Four levelling-rod ends on each robot arm swing on an overhung pivot, so 2,000 are needed a year. The pivot mounts on a 30 mm thick lug with a 32 H7 bore and eight M6 threads on a 70 circle. Measured from the lug's face, the rod's eye begins at 12 mm. A 48 × 62 × 7 lip seal lies from 15 to 22, and two 40 mm bore tapered bearings from 26 to 64. A 2.5 mm washer and an 8 mm wide M35 × 1.5 nut clamp them, under a cap whose floor is at 78. The rod pulls with up to 25 kN, 43 mm from the lug, and reverses. Coal dust surrounds it, and it must come out for repair.

The pull makes 25 kN × 43 mm = 1,075 N·m at the lug. A plain shank in a bore 30 mm deep would work loose under reversal, so a flange 88 mm across takes the moment. The worst of its eight screws sees about 2 × 1,075 / (8 × 0.035) = 7.7 kN. Friction under the screws can't hold the pull itself: even at class 12.9 they clamp with about 8 × 16 = 128 kN, which at a friction of 0.15 holds 19 kN of the 25. So the spigot must carry load too. With one of 31.97 mm that slides in, the pin would shift by its play of 0.03 to 0.055 mm at each full reversal and work loose. The spigot is therefore 32 p6 (32.026 to 32.042 mm), a light press fit, and longer screws in the same eight threads draw it home.

The flange is 10 mm thick with its screw heads sunk flush, which leaves 2 mm to the turning eye. Above it a 48 mm step serves as seal track and bearing shoulder. Bending there is 76 MPa, low enough for endless reversals in 42CrMo4.

The journal is ground 0.02 mm over 40, so the inner rings can't creep. Cones lead into lug, seal and bearings. After a relief groove comes the M35 thread, ending 1.5 mm short of the cap. An M16 thread for a puller is in the M35 end, 16 mm deep, so that the pin can be drawn out of the lug once the eye is off. In the spigot's end it would be of no use, as the flange stops the pin from being drawn that way. The tightest spigot bears on an iron lug with about 106 MPa, and takes up to π × 32 × 27 × 106 × 0.15 = 43 kN to draw. An M10 screw of class 8.8 bears only 34 kN, an M16 one 91 kN. All but the eight screw holes, which are drilled, is turned, with the fits ground.

CAD program (CadQuery, mm):

```python
"""Stub pin."""

import math
import cadquery as cq

ROD_BEARING = (40, 68, 19, 14.5)
LUG, PIN_SPIGOT, PIN_FLANGE, PIN_FLANGE_THICK, EYE_GAP = 30, 32, 88, 10, 13
EYE_SHOULDER = 13
EYE_SEAL = (48, 62, 7)
LEAD_ANGLE = 20

SPIGOT_GRIP = 0.034     # middle of p6; the spigot is pressed into its H7 bore
TIGHT = 0.02
SEAL_LEAD, PRESS_LEAD = 1.5, 0.8
EDGE = 1


def lead_length(depth):
    return depth / math.tan(math.radians(LEAD_ANGLE))


spigot_r = (PIN_SPIGOT + SPIGOT_GRIP) / 2
flange_r = PIN_FLANGE / 2
seal_r = EYE_SEAL[0] / 2
bearing_r = (ROD_BEARING[0] + TIGHT) / 2
groove_r = 32.6 / 2
end_r = 35 / 2

seal_top = EYE_GAP + EYE_SHOULDER
bearing_top = seal_top + 2 * ROD_BEARING[2] - 3
groove_top = bearing_top + 3
PIN_TOP = groove_top + 12.5

# Turned outside, with chamfers and lead-in cones
pin = (
    cq.Workplane("XZ")
    .polyline([
        (0, -LUG),
        (spigot_r - PRESS_LEAD, -LUG),
        (spigot_r, -LUG + lead_length(PRESS_LEAD)),
        (spigot_r, 0),
        (flange_r - EDGE, 0),
        (flange_r, EDGE),
        (flange_r, PIN_FLANGE_THICK - EDGE),
        (flange_r - EDGE, PIN_FLANGE_THICK),
        (seal_r, PIN_FLANGE_THICK),
        (seal_r, seal_top - lead_length(SEAL_LEAD)),
        (seal_r - SEAL_LEAD, seal_top),
        (bearing_r, seal_top),
        (bearing_r, bearing_top - lead_length(PRESS_LEAD)),
        (bearing_r - PRESS_LEAD, bearing_top),
        (groove_r, bearing_top),
        (groove_r, groove_top),
        (end_r, groove_top),
        (end_r, PIN_TOP - EDGE),
        (end_r - EDGE, PIN_TOP),
        (0, PIN_TOP),
    ])
    .close()
    .revolve(360, (0, 0), (0, 1))
)

# Flange screws: 8 x M6, counterbored
pin = (
    pin.copyWorkplane(cq.Workplane("XY", origin=(0, 0, PIN_FLANGE_THICK)))
    .polarArray(70 / 2, 0, 360, 8)
    .cboreHole(6.6, 11, 6, PIN_FLANGE_THICK + 1)
)

# Puller thread: M16, 16 deep, with the drill's point at 140 degrees
TAP, TAP_DRILL, TAP_DEPTH, TAP_PITCH = 16, 14, 16, 2
drill_depth = TAP_DEPTH + 3 * TAP_PITCH
puller_thread = (
    cq.Workplane("XZ", origin=(0, 0, PIN_TOP))
    .polyline([
        (0, -drill_depth - 0.18 * TAP_DRILL),
        (TAP_DRILL / 2, -drill_depth),
        (TAP_DRILL / 2, -TAP_DEPTH),
        (TAP / 2, -TAP_DEPTH),
        (TAP / 2, 1),
        (0, 1),
    ])
    .close()
    .revolve(360, (0, 0), (0, 1))
)

result = pin.cut(puller_thread)
```
